Seven cables run lengthways under the belly of a small orchard vehicle: one of 8 mm, three of 6 mm and three of 5 mm. Branches and stones would tear them off, so they need a protected way.

Take the middle of the chassis cross member as datum. It is a steel tube 40 mm wide along the vehicle, and its flat underside is the only thing to fix to. The cables need cover at least from 250 mm in front of the datum to 210 mm behind it, and come in and out at the ends. They lie within a bundle 27 mm wide and 27 mm high, whose top is 6 mm below the cross member and whose middle is 65 mm to the right of the datum, seen from the front. Stay within 60 mm below it. Allow for a branch that catches one end with 300 N. The chassis is welded and then powder coated; 150 are built a year.

A closed section protects the bundle from below and from both sides, and is stiff enough to hang from one place. I use S235 square tube, 40 x 40 x 2 mm, sawn square to 480 mm, 10 mm beyond the cover asked for at each end, and welded under the cross member. There is no fold, hole or bracket to make.

The inside is 36 mm square, so the 27 mm bundle passes with room to thread it. Its top, 6 mm down, lies 4 mm below the tube's inner face.

The front end stands out 240 mm from the edge of the cross member. A branch pulling there with 300 N makes 72,000 N mm, and over the tube's 3,540 mm³ that is 20 MPa. The wall is therefore set by welding and knocks, not by strength. The sawn ends must be deburred before coating, as the cables bear on them.

The part in CadQuery (millimetres):

```python
"""Cable duct, drawn standing on its front end: the origin is the middle of that end, z runs to the rear and y down.

The middle of the cross member lies at z = 260. CABLE_DUCT_Y counts from the front axle, where that middle is at 560.
"""

import cadquery as cq

FRAME_TUBE = (40, 40, 2)
CABLE_DUCT_Y = (300, 780)


def box_section(tube, length):
    width, height, wall = tube
    outer = cq.Workplane("XY").rect(width, height).extrude(length).edges("|Z").fillet(1.5 * wall)
    inner = (
        cq.Workplane("XY")
        .rect(width - 2 * wall, height - 2 * wall)
        .extrude(length)
        .edges("|Z")
        .fillet(0.5 * wall)
    )
    return outer.cut(inner)


tube = FRAME_TUBE
length = CABLE_DUCT_Y[1] - CABLE_DUCT_Y[0]

result = box_section(tube, length)
```
